- Protects cables and two plug pairs that lie along the side of a robot's forearm.
- Datum: the front end of a flat rail, 95 mm wide, on the arm.
- M5 threads at 30, 230 and 440 mm from that end, 36 mm to each side of the middle. A spacer sleeve, 10 mm across and 18 mm long, stands on each.
- Another cover meets this one at the front end, and a third begins at 466.5 mm.
- The plugs stand up to 15 mm above the rail.
- Spatter, dust, and the odd knock from a workpiece.
- Comes off whenever a wrist cable is changed.
- Yearly need: 100.

This is a shallow channel, so I bend it from one laser-cut blank of 2 mm mild steel. Steel stands up to hot spatter, which would mark or melt a plastic cover.

The channel is 94 mm wide and 20 mm high outside. That leaves 18 mm inside, which is exactly the spacers' length: the screws clamp the sheet onto the sleeves and can't dish it, while the edges just reach the rail. The plugs keep 3 mm of air. The width keeps the cover's edges just inside those of the rail.

It is 464.5 mm long and starts 1 mm from the front end, which gives a 1 mm seam at both neighbours. Six 5.5 mm holes take the screws, and lifting the cover needs nothing else undone.

The part in build123d (millimetres):

```python
"""Front tube cover.

The rail's face is x = 0, and x points away from it. y runs to the rear from the cover's mid-length:
the rail's front end is at y = -233.25. The rail's middle is at z = 47.
"""

import math
from collections import namedtuple
from functools import cache
from itertools import accumulate
from build123d import *

FOREARM = 1300
PITCH = {3: 0.5, 4: 0.7, 5: 0.8, 6: 1, 8: 1.25, 10: 1.5, 12: 1.75, 16: 2, 24: 3}
GLAND_PITCH = 1.5  # EN 60423
RING_GROOVE = {3: (4, 2.3), 4: (5, 3.1)}  # O-ring cord: width and depth of its groove; 23% squeeze, 80% full
CLEAR = {3: 3.4, 4: 4.5, 5: 5.5, 6: 6.6, 8: 9, 10: 11, 12: 13.5, 16: 17.5}
WAYS = {"+X": (1, 0, 0), "-X": (-1, 0, 0), "+Y": (0, 1, 0), "-Y": (0, -1, 0), "+Z": (0, 0, 1), "-Z": (0, 0, -1)}


def polar(radius, angle, centre=(0, 0)):
    return (centre[0] + radius * math.cos(math.radians(angle)), centre[1] + radius * math.sin(math.radians(angle)))


def grid(us, vs):
    return [(u, v) for u in us for v in vs]


def plane(way, level=0, point=(0, 0)):
    """The plane that looks along way, at that level on its axis; point holds the other two coordinates."""
    if isinstance(way, Plane):
        return Plane(way.from_local_coords((*point, level)), way.x_dir, way.z_dir)
    origin = list(point)
    origin.insert("XYZ".index(way[1]), level)
    return Plane(tuple(origin), (0, 1, 0) if way[1] == "X" else (1, 0, 0), WAYS[way])


def at(way, level=0, point=(0, 0), turn=0):
    return plane(way, level, point).location * Rot(0, 0, turn)


Cut = namedtuple("Cut", "kind planes size depth above lead", defaults=(0, 0))


def feature(kind):
    """Features of one kind: they start on a face, go depth into the work and clear what stands up to above."""
    return lambda way, level, points, size, depth=0, above=0, lead=0: Cut(kind, [plane(way, level, p) for p in points], size, depth, above, lead)


faced, milled, bored, sunk, drilled, reamed, tapped, fine_tapped, slotted = map(feature, ("faced", "milled", "bored", "sunk", "drilled", "reamed", "tapped", "fine tapped", "slotted"))


def pitch_of(kind, size):
    return {"tapped": PITCH.get(size), "fine tapped": GLAND_PITCH}.get(kind)


def spun(profile):
    """A profile (radius, z) revolved about z."""
    with BuildPart() as solid:
        with BuildSketch(Plane.XZ):
            with BuildLine():
                Polyline(*profile, close=True)
            make_face()
        revolve(axis=Axis.Z)
    return solid.part


@cache
def cutter(kind, size, depth, above, lead):
    if kind in ("faced", "slotted"):
        with BuildPart() as room:
            with BuildSketch(Plane.XY.offset(-depth)):
                Rectangle(*size) if kind == "faced" else SlotOverall(max(size), min(size), rotation=90 * (size[1] > size[0]))
            extrude(amount=depth + above)
        return room.part
    if kind == "grooved":
        small, large = size[0] / 2, size[0] / 2 + RING_GROOVE[size[1]][0]
        return spun([(small, 0.1), (small, -depth), (large, -depth), (large, 0.1)])
    r, point = size / 2, math.tan(math.radians(31))
    mouth = [(r + lead, above + 0.1), (r + lead, 0), (r, -lead)] if lead else [(r, above + 0.1)]
    floor = [(0, -depth - r * point * (kind == "drilled"))]
    pitch = pitch_of(kind, size)
    if pitch or kind == "reamed":
        core, more = (r - pitch / 2, 3 * pitch) if pitch else (r - 0.125, 1)
        floor = [(core, -depth), (core, -depth - more), (0, -depth - more - core * point)]
    return spun([(0, above + 0.1), *mouth, (r, -depth), *floor])


def machine(cuts):
    """Takes the features off the part in hand."""
    for cut in cuts:
        add([p.location * cutter(cut.kind, *cut[2:]) for p in cut.planes], mode=Mode.SUBTRACT, clean=False)


def belt(discs):
    """The face inside a belt laid anticlockwise round discs (u, v, radius); a negative radius is a hollow corner."""
    pairs = list(zip(discs, discs[1:] + discs[:1]))
    normals = [math.degrees(math.atan2(b[1] - a[1], b[0] - a[0]) - math.acos((a[2] - b[2]) / math.dist(a[:2], b[:2]))) for a, b in pairs]
    with BuildSketch() as sketch:
        with BuildLine():
            for (a, b), here, after in zip(pairs, normals, normals[1:] + normals[:1]):
                Line(polar(a[2], here, a), polar(b[2], here, b))
                if b[2]:
                    turn = (after - here) % 360 - 360 * (b[2] < 0)
                    ThreePointArc(*(polar(b[2], here + turn * share, b) for share in (0, 0.5, 1)))
        make_face()
    return sketch.sketch


def outline(corners):
    """The face inside corners (u, v, radius), anticlockwise."""
    discs = []
    for a, b, c in zip(corners[-1:] + corners, corners, corners[1:] + corners[:1]):
        into, out = (math.degrees(math.atan2(q[1] - p[1], q[0] - p[0])) for p, q in ((a, b), (b, c)))
        turn = (out - into + 180) % 360 - 180
        radius = math.copysign(b[2], turn)
        discs.append((*polar(radius / math.cos(math.radians(turn / 2)), into + turn / 2 + 90, b), radius))
    return belt(discs)


def prism(sketch, low, high, axis="Y"):
    with BuildPart() as solid:
        extrude(sketch, high - low)
    return (at("-Y", high) if axis == "Y" else at("+" + axis, low)) * solid.part


Fold = namedtuple("Fold", "legs angles width thickness radius")  # legs between the corners of the outer face; the first lies along x
HOUSING_FRONT = -150
WRIST_X, TUBE_END = 440, FOREARM + HOUSING_FRONT
COVER_HALF = 48
COVER_HIGH = 20
COVER_SEAM = 906
TUBE_COVER_SCREWS = grid((470, 670, 880), (-36, 36)), grid((930, 1120), (-36, 36))
COVER_SHEET = 2
TUBE_COVER_SPANS = (WRIST_X + 1, COVER_SEAM - 0.5), (COVER_SEAM + 0.5, TUBE_END - 6)
TUBE_COVERS = [Fold((COVER_HIGH, 2 * COVER_HALF - 2, COVER_HIGH), (90, 90), end - start, COVER_SHEET, 2) for start, end in TUBE_COVER_SPANS]
TUBE_COVER_CUTS = [[drilled("+X", COVER_HIGH, [(x - sum(span) / 2, z + COVER_HALF - 1) for x, z in screws], CLEAR[5], 3)] for span, screws in zip(TUBE_COVER_SPANS, TUBE_COVER_SCREWS)]
fold = TUBE_COVERS[0]
cuts = TUBE_COVER_CUTS[0]

headings, outer = [0, *accumulate(fold.angles)], [(0, 0)]
for leg, angle in zip(fold.legs, headings):
    outer.append(polar(leg, angle, outer[-1]))
turns = [0, *fold.angles, 0]
inner = [polar(fold.thickness / math.cos(math.radians(t / 2)), h + t / 2 + 90, p) for p, h, t in zip(outer, [0, *headings], turns)]
corners = [(*p, (fold.radius + fold.thickness) * bool(t)) for p, t in zip(outer, turns)] + [(*p, fold.radius * bool(t)) for p, t in zip(inner, turns)][::-1]
with BuildPart() as piece:
    add(prism(outline(corners), -fold.width / 2, fold.width / 2))
    machine(cuts)

result = piece.part
```
